Holds the stator and front bearing of a small 6,000 rpm frameless motor. Depths run rearward from the front face.

- Front: adapter with a 16 mm bore and four M2.5 screws on a 28 mm circle. Their heads stand in an evacuated room; no air may pass round them.
- Bearing 19 × 6 mm from 4 to 10 mm; its 8 mm shaft narrows to 7 mm at 3 mm and passes forward.
- Stator 36 × 12 mm, bonded, from 28 to 40 mm; windings 32 mm across reach 3.6 mm further each way.
- The rotor enters from the rear. Its strong magnets begin 22 mm behind the bearing's front face and must not snap against the stator.
- Rear end at 67 mm: shield with a 36 mm spigot, 8 mm long, two countersunk M3 screws at 63 mm.
- Outside: a clamp bored 41 mm, which also carries heat away.
- 200 a year.

Heat leaves the stator through its bond and this wall into the clamp, so the housing is 6061 aluminium, turned and black anodised. With a 36.05 mm bore, which leaves room for the bond, the wall is 2.5 mm thick.

The magnets are the main trouble at assembly. The bearing needs a 6 mm seat, but I make it 18 mm long, from 4 to 22 mm deep. The bearing enters it when the magnets are still 44 mm deep, behind stator and windings. From there the rotor's front end is guided, before the magnets reach the stator.

Between bearing seat and stator the bore is 34 mm, which clears the windings and leaves a shoulder for the stator. A 15.98 mm pilot, 2 mm long, centres the motor in the adapter. Round each blind M2.5 thread a recess of 5.2 × 0.75 mm takes a 3 × 1 mm O-ring, squeezed by a quarter. Outside, stator bore and bearing seat are cut in one chucking to keep the air gap even.

CAD program (OpenSCAD, mm):

```openscad
// Motor housing.
//
// z is 0 at the front face and rises forward, so the brief's depths are negative z.
// HOUSING_REAR, MOTOR_AT (the front face) and STATOR_AT are stations along the whole drive's axis, from a datum further forward.
// HOUSING_REAR is the rear face of the gear's housing, ahead of the adapter's rim; SHIELD_SCREW_Z counts forward from this part's own rear end, at z = -67.

$fn = 96;
eps = 0.01;

CLEAR = 3.4;  // M3 clearance
FRONT = 19;  // diameter of the front bearing's seat
SMALL_THREAD = 6.6;  // depth of the M2.5 tapped holes
HOUSING_REAR = -119;
SUNK_D = 5.5;
SUNK_DOWN = 0.2;
ADAPTER_RIM = 3;
LIP_SEAL = 16;  // outer diameter
SCREW_RING_ROOM = [5.2, 0.75];  // diameter, depth
MOTOR_CIRCLE = 28;
MOTOR_SCREW_ANGLES = [0, 90, 180, 270];
MOTOR_AT = HOUSING_REAR - ADAPTER_RIM;
MOTOR_D = 41;
MOTOR_LONG = 67;
MOTOR_PILOT = 2;
MOTOR_WALL = 4;
MOTOR_FRONT = 22;  // the long seat guides the front bearing before the magnets reach the stator
MOTOR_HOLE = 9;
STATOR_AT = -150;
STATOR_D = 36;
WINDING_ROOM = 34;
MOTOR_BORE = STATOR_D + 0.05;  // room for the bond
FRONT_RELIEF = [17, 0.7];  // diameter, depth

// Corners of the half section: diameter, z and, where there is one, the chamfer
MOTOR_OUTSIDE = [
    [MOTOR_D, -MOTOR_LONG, 0.3],
    [MOTOR_D, 0, 0.3],
    [LIP_SEAL - 0.02, 0],
    [LIP_SEAL - 0.02, MOTOR_PILOT, 0.3]
];
MOTOR_INSIDE = [
    [MOTOR_BORE, -MOTOR_LONG, 0.5],
    [MOTOR_BORE, STATOR_AT - MOTOR_AT],
    [WINDING_ROOM, STATOR_AT - MOTOR_AT],
    [WINDING_ROOM, -MOTOR_FRONT],
    [FRONT, -MOTOR_FRONT, 0.5],
    [FRONT, -MOTOR_WALL],
    [FRONT_RELIEF[0], -MOTOR_WALL],
    [FRONT_RELIEF[0], FRONT_RELIEF[1] - MOTOR_WALL],
    [MOTOR_HOLE, FRONT_RELIEF[1] - MOTOR_WALL],
    [MOTOR_HOLE, MOTOR_PILOT]
];

SHIELD_SPIGOT = 8;
SHIELD_D = 40.6;
SHIELD_SCREW_ANGLES = [90, 270];
SHIELD_SCREW_Z = SHIELD_SPIGOT / 2;

function reversed(list) = [for (k = [len(list) - 1 : -1 : 0]) list[k]];

// For each corner of a closed turned outline, its one or two points [radius, z].
function chamfered(corners) =
    let (n = len(corners), spots = [for (c = corners) [c[0] / 2, c[1]]])
    [for (k = [0 : n - 1])
        let (here = spots[k], beside = [spots[(k + n - 1) % n], spots[(k + 1) % n]])
        each (len(corners[k]) > 2
            ? [for (other = beside) here + (other - here) / norm(other - here) * corners[k][2]]
            : [here])];

// A 90 degree countersunk hole, down from z = 0.
module countersunk_hole(r, sink_r, depth) {
    rotate_extrude()
        polygon([
            [0, -depth], [r, -depth], [r, r - sink_r],
            [sink_r, 0], [sink_r, eps], [0, eps]
        ]);
}

module motor_screw_hole() {
    translate([0, 0, -SMALL_THREAD])
        cylinder(d = 2.5, h = SMALL_THREAD + eps);
    translate([0, 0, -SCREW_RING_ROOM[1]])
        cylinder(d = SCREW_RING_ROOM[0], h = SCREW_RING_ROOM[1] + eps);
}

difference() {
    rotate_extrude()
        polygon(chamfered(concat(MOTOR_OUTSIDE, reversed(MOTOR_INSIDE))));

    for (angle = MOTOR_SCREW_ANGLES)
        rotate([0, 0, angle])
            translate([MOTOR_CIRCLE / 2, 0, 0])
                motor_screw_hole();

    for (angle = SHIELD_SCREW_ANGLES)
        rotate([0, 0, angle])
            translate([MOTOR_D / 2, 0, SHIELD_SCREW_Z - MOTOR_LONG])
                rotate([0, 90, 0])
                    countersunk_hole(CLEAR / 2, SUNK_D / 2 + (MOTOR_D - SHIELD_D) / 2 + SUNK_DOWN, MOTOR_D / 4);
}
```
